A drone measures its airspeed with a thin probe that sticks out of its nose. This part holds the probe where it leaves the fuselage. All distances are from the nose's blunt front face, on the probe's axis.

- Probe: 5 mm across, reaching 100 mm ahead of the face and 64 mm behind it. It is bonded in.
- Fuselage end: 14 mm across at the face, with an opening about 9 mm across that must be covered.
- Nose block: 3 to 12 mm behind the face, with a through bore of 8.4 mm.
- A frame steadies the probe's tail 55 mm behind the face.
- A 10 N knock at the probe's tip puts about 32 N sideways on this part.
- Rain, sun, -20 to 60 °C.
- 100 a year.

Every surface here is round and on one axis, so it is a turned part, finished in one chucking and parted off. I use 6061-T6: it turns cleanly, and anodising protects it from rain.

The shank is 8 mm across, which leaves 0.2 mm of glue all round in the block's bore. It is 14 mm long, so it passes through the whole block and supports the probe over more length than the block alone. The bore is 5.1 mm, a close bonded fit, and leaves a wall of 1.45 mm. That is ample for 32 N.

In front, a flange of 12 x 2 mm stops the part at the right depth and covers the 9 mm opening, while staying inside the 14 mm nose. Both outer ends have a 0.5 mm chamfer, which starts the shank into the glue and takes the sharp edge off the flange.

The model, in FreeCAD:

```python
"""Probe socket."""

import FreeCAD as App
import Part
from FreeCAD import Vector

PROBE_D = 5
SOCKET_D, SOCKET_LEN, SOCKET_FLANGE_D, SOCKET_FLANGE, SOCKET_BREAK = 8, 14, 12, 2, 0.5

flange = Part.makeCylinder(SOCKET_FLANGE_D / 2, SOCKET_FLANGE)
body = Part.makeCylinder(SOCKET_D / 2, SOCKET_LEN, Vector(0, 0, -SOCKET_LEN))
socket = flange.fuse(body).removeSplitter()

end_edges = [
    e for e in socket.Edges
    if abs(e.CenterOfMass.z + SOCKET_LEN) < 1e-4 or abs(e.CenterOfMass.z - SOCKET_FLANGE) < 1e-4
]
socket = socket.makeChamfer(SOCKET_BREAK, end_edges)

hole = Part.makeCylinder(PROBE_D / 2 + 0.05, SOCKET_LEN + SOCKET_FLANGE + 2, Vector(0, 0, -SOCKET_LEN - 1))
result = socket.cut(hole)
Part.show(result)
```
